- What it does: shuts the bag chamber of a mains-powered emptying station, and forms the station's top.
- Datum: station centre on the floor; rear +y; mm. The top may reach z = 380.
- Station rim: 241 by 167, corner radius 77, at z = 332.4.
- Chamber mouth inside it: 218 by 134, corner radius 61. Along its long sides the wall bulges inward every 30, and these bulges end at z = 332.4 as firm landings. Round the mouth lies a 5 thick foam seal, on a face at z = 332.4.
- Hinge: 3 mm pins, |x| = 18 to 42, at y = 80, z = 332.5. The chamber's brackets take |x| = 18 to 21.2 and 38.8 to 42. Opens 95 degrees, where its rear edge lands on heels between the brackets, at z = 328.75. Over |x| < 70, behind y = 75, the station's rim is cut down to z = 328, so that knuckles and rear edge can swing.
- Magnets, 6 by 3, face up at (±25, -76.7), z = 332.4; their partners go in this part.
- Load when shut: 20 kPa of suction, about 500 N. Opened by hand to change the bag, at a finger notch in the station's rim under the middle of the front edge, 60 wide and 2.2 deep.
- A year's need is 100,000.

Five hundred newtons on a flat cover decides this part. A plain plate stiff enough would be thick and would sink as it cooled, so the lid is a 2 mm shell of flame-retardant ABS with thirteen ribs across its short way, 15 mm apart and 8 mm deep.

Each rib carries 0.02 × 15 = 0.3 N/mm over about 130 mm: 0.3 × 130² / 8 = 634 N mm. With its strip of plate that gives about 17 MPa. The ribs run out to a ring that ends 0.1 mm above the landings, so the load goes straight into the chamber's wall.

The underside at z = 336 leaves the 5 mm foam 3.6 mm, a squeeze of 1.4 mm that the landings limit.

Two knuckles on each side lie between the brackets. The pin is pressed into them through an access hole from outside. Bosses with 6.1 mm pockets hold the magnets. The top edge is rounded at 1.3 mm, and the top stands at z = 338.

The model, in CadQuery:

```python
"""Tower lid."""

import math
import cadquery as cq

DRAFT = 0.6  # degrees, on moulded walls
SLOPE = math.tan(math.radians(DRAFT))
SHUT_OFF = 3.5  # degrees, on edges along which cavity and core shut on each other
WALL = 2


def paired(*points):
    """The points and their mirror images across the centre line."""
    return [(side * x, y) for x, y in points for side in (1, -1)]


def drafted(outline, start, end, draft=DRAFT):
    """The outline, extruded from one height to another and narrowing on the way."""
    solid = cq.Workplane("XY").placeSketch(outline).extrude(abs(end - start), taper=draft)
    if end < start:
        solid = solid.mirror("XY")
    return solid.translate((0, 0, start))


TOWER_W = 241
TOWER_D = 167
TOWER_R = 77
TOWER_H = 338
RIM_Z = 332.4
CHAMBER_W = 224
CHAMBER_D = 140
CHAMBER_R = 64
FLUTE_PITCH = 30
LID_AXIS = (80, 332.5)
LID_HINGE = (18, 42)
BRACKET_T = 3.2
MAGNETS = paired((25, -76.7))


def centred(width, height, r):
    return cq.Sketch().rect(width, height).vertices().fillet(r).reset()


def tower_outline(less=0):
    return centred(TOWER_W - 2 * less, TOWER_D - 2 * less, TOWER_R - less)


def chamber_outline(less=0):
    return centred(CHAMBER_W - 2 * less, CHAMBER_D - 2 * less, CHAMBER_R - less)


def ribs(less):
    """Strips across the chamber, each as long as the chamber is deep there."""
    r = CHAMBER_R - less
    outline = cq.Sketch()
    for x in range(-90, 91, FLUTE_PITCH // 2):
        into_corner = max(abs(x) - 0.05 - (CHAMBER_W / 2 - CHAMBER_R), 0)
        length = CHAMBER_D - 2 * CHAMBER_R + 2 * math.sqrt(r**2 - into_corner**2)
        outline = outline.push([(x, 0)]).rect(1.5, length)
    return outline.reset()


def lug_notches():
    """Two brackets hold each hinge pin in double shear."""
    y0, y1, more = LID_AXIS[0] - 4.3, 120, 0.55
    centres = paired(*[(x + BRACKET_T / 2, (y0 + y1) / 2) for x in (LID_HINGE[0], LID_HINGE[1] - BRACKET_T)])
    outline = cq.Sketch().push(centres).rect(BRACKET_T + 2 * more, y1 - y0).reset()
    return drafted(outline, LID_AXIS[1] - 3.5, TOWER_H - WALL, SHUT_OFF)


def knuckle(x):
    y, z = LID_AXIS
    return (
        cq.Workplane("YZ", origin=(x - 3.5, 0, 0))
        .moveTo(y - 3.2, under + 0.5)
        .lineTo(y - 3.2, z)
        .threePointArc((y, z - 3.2), (y + 3.2, z))
        .lineTo(y + 3.2, under + 0.5)
        .close()
        .extrude(7)
    )


def lid_pin_cores():
    """The pin's hole and the way in to it, on the -x side."""
    pin = (
        cq.Workplane("YZ", origin=(-LID_HINGE[1] - 1, 0, 0))
        .moveTo(*LID_AXIS)
        .circle(2.97 / 2)
        .extrude(LID_HINGE[1] - LID_HINGE[0] - 1)
    )
    entry = (
        cq.Workplane("YZ", origin=(-80, 0, 0))
        .moveTo(*LID_AXIS)
        .circle(4.6 / 2)
        .extrude(80 - LID_HINGE[1], taper=DRAFT)
    )
    return pin.union(entry)


under = TOWER_H - WALL
land = RIM_Z + 0.1

part = drafted(tower_outline(0.1), RIM_Z + 0.5, TOWER_H).faces(">Z").edges().fillet(1.3)
part = part.union(drafted(tower_outline(0.1), RIM_Z + 0.5, RIM_Z, 45))
part = part.cut(drafted(tower_outline(2.1), RIM_Z, under))

# the ribs bear the blower's 20 kPa, and end on a ring that lands on the chamber's flutes
ring = drafted(chamber_outline(4), under, land).cut(
    drafted(chamber_outline(5.7 - SLOPE * (under - land)), land, under)
)
part = part.union(ring)
part = part.union(drafted(ribs(5), under, land))
part = part.union(drafted(ribs(11), under, under - 8))

part = part.union(drafted(cq.Sketch().push(MAGNETS).circle(8.4 / 2).reset(), under, land))
part = part.cut(cq.Workplane("XY", origin=(0, 0, RIM_Z)).pushPoints(MAGNETS).circle(6.1 / 2).extrude(3.1))

# a knuckle beside each bracket
for x in [side * x for side in (1, -1) for x in (LID_HINGE[0] + 4.5, LID_HINGE[1] - 4.5)]:
    part = part.union(knuckle(x))

cores = lid_pin_cores()
part = part.cut(lug_notches()).cut(cores).cut(cores.mirror("YZ"))

result = part
```
